This rigid shell holds a powered arm orthosis to the back of the wearer's upper arm and hinges to the forearm shell. Datum: elbow axis; x to the fingers, y away from the thumb, z to the back of the arm.
- Padded arm, from the scan: 85 × 106 mm at x 2, centre z 3.5; 95 × 107 at x −146, centre y −6, z −54.
- Hinge leaves 3 thick, outer faces at y ±44; M3 threads at (x, z) (−15.5, −5) and (−21, 11). The forearm's leaves swing outside them, to y ±49.
- Travel −3.5° to +87°. The forearm's flexion stop lies at y 40 to 47, on a ray 41° below x, 46 to 66 out; it brings 20 N m. Its extension stop is on the crown, z 56 to 64.
- The forearm shell starts at x 2.
- Webbing 30 wide, 3 mm rivets at (−66, −47.5, −32) and (−74, 45.5, −20).
- Sweat; 100 a year, each different.

Every arm differs, so the shell is laser-sintered in PA12 straight from the scan and lacquered; no mould would be used twice. The wall is 3.5 mm, open underneath so that the arm is laid in, and its trimmed rims are rounded 1.2 mm.

At the elbow the sides swell into pads out to y ±52. Pockets inside take the leaves with 1 mm of play, and wider sweeps clear the forearm's leaves through the whole travel.

The flexion stop is a 7 mm thick horn on the far wall. It meets its partner about 54 mm out, where 20 N m is 370 N; nearer the axis the force would grow. A rounded swelling on the crown stops extension.

Each rivet has flat faces on both sides of the wall and a shallow bed as wide as the webbing, which keeps the strap from turning. Three 6 mm holes let the skin breathe.

The part in FreeCAD (millimetres):

```python
"""Upper arm shell."""

import math

import FreeCAD as App
import Part
from FreeCAD import Vector

ELBOW_GAP = 4
ELBOW_RANGE = (-3.5, 87)
WALL, RIM = 3.5, 1.2
UPPER_ROWS = (  # from the elbow axis
    (-146, -57, 45, -111, 3, 2.3, -40), (-124, -55, 45, -103, 7, 2.3, -35), (-104, -53, 45, -95, 12, 2.3, -29), (-84, -51, 46, -85, 22, 2.3, -20),
    (-59, -49, 46, -73, 36, 2.3, -9), (-34, -47, 46, -63, 50, 2.3, 2), (-16, -46, 46, -56, 57, 2.3, 8), (2, -46, 46, -53, 60, 2.3, 11), (18, -46, 46, -52, 61, 2.3, 12))
UPPER_TRIM = ((-ELBOW_GAP / 2, 80), (-ELBOW_GAP / 2, -2, 5), (-15, -14.5, 25), (-79, -62, 60), (-125, -69, 28), (-142, -31, 40), (-142, -2, 14), (-120, 27), (-120, 80))
VENT = 6
UPPER_VENTS = ((-80, -16), (-63, 15), (-105, 14))  # x, y
STOP_RADIUS, STOP_LENGTH = 13, 38  # swellings on the crowns that meet as the extension stop
UPPER_STOP = App.Placement(Vector(0, 0, 51), App.Rotation(Vector(0, 1, 0), -13) * App.Rotation(Vector(0, 0, 1), 180))
HORN, HORN_Y, HORN_ANGLE = ((26, 8), (46, 0, 10), (66, 0, 3), (42, 26, 8), (26, 20, 5)), (40, 47), -41  # outline along and behind its face; across the arm; the slope of the forearm's face
LEAF = 3
THICK_LEAF = 4
LEAF_RADIUS = 5
ELBOW_EYE = 6.5
LEAF_PLAY = 1
ELBOW_LEAF = ((0, 0), (15.5, -5), (21, 11))  # pivot and two screws
ELBOW_FACE, ELBOW_PAD = 49, 52  # half widths: outside of the forearm's leaf, outside of the pads
ELBOW_CUSHION = 22
ELBOW_FLANGE = (12, 1)
UPPER_SCREW = 10
SHELL_HEAD = 6.9
UPPER_FACE = ELBOW_FACE - THICK_LEAF - ELBOW_FLANGE[1]
M3_CLEAR = 3.4
RIVET_HOLE = 3.2
STRAP_WIDTH = 30
STRAP_END = 7
TAB_SEAT, STRAP_SEAT, RIVET_CAP = 3.6, 3.8, (7, 0.8)  # wall under a rivet; its flat caps
UPPER_TAB = ((-66, -47.5, -32), -1, -24, 7, 9)
UPPER_STRAP = ((-74, 45.5, -20), 1, -28, 0, 0)


def spline(points, first, last):
    """A cubic spline through points at parameters 0, 1, 2..., with the given derivatives at its ends."""
    n = len(points) - 1
    factors, slopes = [0], [first]
    for k in range(1, n):
        factors.append(1 / (4 - factors[-1]))
        slopes.append(((points[k + 1] - points[k - 1]) * 3 - slopes[-1]) * factors[-1])
    slopes.append(last)
    for k in range(n - 1, 0, -1):
        slopes[k] = slopes[k] - slopes[k + 1] * factors[k]
    poles = [points[0], points[0] + first * (1 / 3)]
    for k in range(1, n):
        poles.append(points[k] * 2 + slopes[k] * (2 / 3) - points[k + 1] + slopes[k + 1] * (1 / 3))
    poles += [points[n] - last * (1 / 3), points[n]]
    curve = Part.BSplineCurve()
    curve.buildFromPolesMultsKnots(poles, [4] + [1] * (n - 1) + [4], [float(k) for k in range(n + 1)], False, 3)
    return curve.toShape()


def section(x, y0, y1, z0, z1, n, mid):
    """The outline across X at x: y0 to y1 wide at height mid, z0 to z1 high; n is 2 for an ellipse, more for a fuller one."""
    y, half, edges = (y0 + y1) / 2, (y1 - y0) / 2, []
    for high in (z1 - mid, z0 - mid):
        turns = [k * math.pi / 400 for k in range(401)]
        rise = [abs(math.sin(t)) ** (2 / n) if 0 < k < 400 else 0 for k, t in enumerate(turns)]
        fine = [Vector(x, y + half * math.copysign(abs(math.cos(t)) ** (2 / n), math.cos(t)), mid + high * r) for t, r in zip(turns, rise)]
        run = [0]
        for a, b in zip(fine, fine[1:]):
            run.append(run[-1] + (b - a).Length)
        points, i = [fine[0]], 0
        for k in range(1, 12):
            s = run[-1] * k / 12
            while run[i + 1] <= s:
                i += 1
            points.append(fine[i] + (fine[i + 1] - fine[i]) * ((s - run[i]) / (run[i + 1] - run[i])))
        points.append(fine[-1])
        way = math.copysign(run[-1] / 12, high)
        edges.append(spline(points, Vector(0, 0, way), Vector(0, 0, -way)))
    return Part.Wire(edges)


def even(rows, count=14):
    """Rows at even steps, on curves that pass through the given ones and never overshoot them."""
    steps = [b[0] - a[0] for a, b in zip(rows, rows[1:])]
    rates = [[(v - u) / h for u, v in zip(a, b)] for a, b, h in zip(rows, rows[1:], steps)]
    slopes = [rates[0], *([2 * p * q / (p + q) if p * q > 0 else 0 for p, q in zip(a, b)] for a, b in zip(rates, rates[1:])), rates[-1]]
    out = []
    for i in range(count):
        s, k = i * sum(steps) / (count - 1), 0
        while k < len(steps) - 1 and s > steps[k]:
            s, k = s - steps[k], k + 1
        t, h = s / steps[k], steps[k]
        out.append([(1 + 2 * t) * (1 - t) ** 2 * a + t * (1 - t) ** 2 * h * p + t * t * (3 - 2 * t) * b + t * t * (t - 1) * h * q
                    for a, b, p, q in zip(rows[k], rows[k + 1], slopes[k], slopes[k + 1])])
    return out


def inset(rows, wall):
    """The rows of the face that lies a wall's thickness inside."""
    near = [(rows[max(k - 1, 0)], rows[min(k + 1, len(rows) - 1)]) for k in range(len(rows))]
    return [[r[0], *(r[i] + wall * math.hypot(1, (b[i] - a[i]) / (b[0] - a[0])) * (1 if i % 2 else -1) for i in range(1, 5)), *r[5:]] for r, (a, b) in zip(rows, near)]


def body(rows, wall=0.0):
    """A smooth solid along X through rows (x, y0, y1, z0, z1, n, mid). With wall: the room inside, which runs 1 past both ends."""
    rows = even(rows)
    if wall:
        rows = inset(rows, wall)
        rows[0][0] -= 1
        rows[-1][0] += 1
    return Part.makeLoft([section(*r) for r in rows], True, False, False, 8)


SIDES = (-1, 1)


def outline(corners):
    """A polygon through (x, y) or (x, y, radius)."""
    points = [Vector(c[0], c[1], 0) for c in corners]
    bends = []
    for k, c in enumerate(corners):
        p = points[k]
        if len(c) > 2:
            a = (points[k - 1] - p).normalize()
            b = (points[(k + 1) % len(points)] - p).normalize()
            half, radius = a.getAngle(b) / 2, c[2]
            reach = radius / math.tan(half)
            middle = p + (a + b).normalize() * (radius / math.sin(half) - radius)
            bends.append((p + a * reach, middle, p + b * reach))
        else:
            bends.append((p, None, p))
    edges = []
    for k, (start, middle, end) in enumerate(bends):
        edges.append(Part.LineSegment(bends[k - 1][2], start).toShape())
        if middle is not None:
            edges.append(Part.Arc(start, middle, end).toShape())
    return Part.Face(Part.Wire(edges))


def grown(corners, radius):
    """A polygon grown by radius, with round corners."""
    return outline(corners).makeOffset2D(radius).Faces[0]


def peg(place, d, z0, z1):
    """A cylinder along the Z of place, from z0 to z1."""
    return Part.makeCylinder(d / 2, abs(z1 - z0), place.multVec(Vector(0, 0, min(z0, z1))), place.Rotation.multVec(Vector(0, 0, 1)))


def flank(x, z, side):
    """A place in the arm's middle plane whose Z points to that side, and whose X points to the fingers."""
    return App.Placement(Vector(x, 0, z), App.Rotation(Vector(1, 0, 0), -90 * side))


def slab(face, y0, y1):
    """A side view drawn out across the arm from y0 to y1."""
    upright = face.rotated(Vector(0, 0, 0), Vector(1, 0, 0), 90)
    return upright.translated(Vector(0, y0, 0)).extrude(Vector(0, y1 - y0, 0))


def seat(at, side, pitch, yaw, lean):
    """Where webbing lies on a shell: X runs down the webbing, Z away from the arm."""
    flat = App.Rotation(Vector(0, 0, -1), Vector(-side, 0, 0), Vector(0, side, 0), "ZXY")
    return App.Placement(Vector(*at), App.Rotation(yaw, pitch, lean) * flat)


def rivet_seat(shell, place, thick, width=0):
    """A flat on both faces of a wall, and the rivet's hole; a shallow bed of the webbing's width keeps it from turning."""
    shell = shell.fuse(peg(place, 10, -thick, 0)).removeSplitter()
    shell = shell.cut(peg(place, 12, 0, 4))
    shell = shell.cut(peg(place, RIVET_CAP[0] + 0.6, -thick - 4, -thick))
    shell = shell.cut(peg(place, RIVET_HOLE, -thick - 1, 1))
    if width:
        bed = Part.makeBox(4 * STRAP_END, width + 0.4, 4)
        bed.Placement = place * App.Placement(Vector(-STRAP_END - 0.2, -(width + 0.4) / 2, 0), App.Rotation())
        shell = shell.cut(bed)
    return shell.removeSplitter()


def stop_swelling():
    profile = outline(((-12, 0), (STOP_LENGTH, 0), (STOP_LENGTH, STOP_RADIUS, STOP_RADIUS - 1), (-12, STOP_RADIUS, STOP_RADIUS - 1)))
    return profile.revolve(Vector(0, 0, 0), Vector(1, 0, 0), 360)


def rounded_slab(face, y0, y1, radius):
    plate = slab(face, y0, y1)
    return plate.makeFillet(radius, [e for e in plate.Edges if abs(e.Vertexes[0].Y - e.Vertexes[-1].Y) < 1e-6])


def new_edges(shape, *parts):
    """The edges where the faces of the parts meet, which none of the parts had before."""
    old = Part.makeCompound([e for part in parts for e in part.Edges])
    found = []
    for e in shape.Edges:
        middle = Part.Vertex(e.valueAt((e.FirstParameter + e.LastParameter) / 2))
        if middle.distToShape(old)[0] > 0.005:
            found.append(e)
    return found


def elbow_shell(rows, trim, stop, horn, holes, face, play):
    """An arm shell with its two stops and the pads that the elbow leaves are screwed to."""
    flexion_stop = rounded_slab(horn, *HORN_Y, RIM).cut(body(rows, WALL - 0.2))

    arm = body(rows)
    swelling = stop_swelling()
    swelling.Placement = stop
    shell = arm.fuse(swelling)
    shell = shell.makeFillet(7, new_edges(shell, arm, swelling))

    pads = rounded_slab(grown(holes, 9), -ELBOW_PAD, ELBOW_PAD, 4)
    padded = shell.fuse(pads)
    shell = padded.makeFillet(4, new_edges(padded, shell, pads))

    shell = shell.cut(body(rows, WALL))
    room = slab(outline(trim), -70, 70)
    trimmed = shell.common(room)
    shell = trimmed.makeFillet(RIM, new_edges(trimmed, shell, room))

    shell = shell.fuse(flexion_stop).removeSplitter()
    for side in SIDES:
        shell = shell.cut(slab(grown(holes, LEAF_RADIUS + play), side * 30, side * face))
        shell = shell.cut(peg(flank(*holes[0], side), 2 * ELBOW_EYE + 1.4, 30, UPPER_FACE + 0.4))
        shell = shell.cut(peg(flank(*holes[0], side), ELBOW_CUSHION + 1.5, 30, UPPER_FACE - LEAF + 0.3))
        for x, z in holes[1:]:
            shell = shell.fuse(peg(flank(x, z, side), 9, face, ELBOW_PAD - 2)).removeSplitter()
            shell = shell.cut(peg(flank(x, z, side), M3_CLEAR, face, ELBOW_PAD))
    return shell.removeSplitter()


UPPER_HOLES = tuple((-x, z) for x, z in ELBOW_LEAF)

horn = outline([(x, -y, *radius) for x, y, *radius in HORN]).rotated(Vector(0, 0, 0), Vector(0, 0, 1), HORN_ANGLE - ELBOW_RANGE[1])
shell = elbow_shell(UPPER_ROWS, UPPER_TRIM, UPPER_STOP, horn, UPPER_HOLES, UPPER_FACE, LEAF_PLAY)
for side in SIDES:
    swing = grown(ELBOW_LEAF, LEAF_RADIUS + 1.1).rotated(Vector(0, 0, 0), Vector(0, 0, 1), -ELBOW_RANGE[1])
    shell = shell.cut(slab(swing, side * 30, side * (ELBOW_FACE + 0.4)))  # the other leaf swings here
    shell = shell.cut(peg(flank(0, 0, side), 2 * LEAF_RADIUS + 6, 30, ELBOW_FACE + 0.4))
    slide = grown((*UPPER_HOLES[:2], tuple(a - b for a, b in zip(*UPPER_HOLES[1:]))), LEAF_RADIUS + LEAF_PLAY)
    shell = shell.cut(slab(slide, side * 30, side * UPPER_FACE))  # its own leaf slides in here
    for x, z in UPPER_HOLES[1:]:
        shell = shell.cut(peg(flank(x, z, side), SHELL_HEAD + 0.6, UPPER_FACE - LEAF + UPPER_SCREW, 55))
for x, y in UPPER_VENTS:
    shell = shell.cut(peg(App.Placement(Vector(x, y, 0), App.Rotation()), VENT, -10, 70))
shell = rivet_seat(shell, seat(*UPPER_TAB), TAB_SEAT, STRAP_WIDTH)
shell = rivet_seat(shell, seat(*UPPER_STRAP), STRAP_SEAT, STRAP_WIDTH)

result = shell
Part.show(result)
```
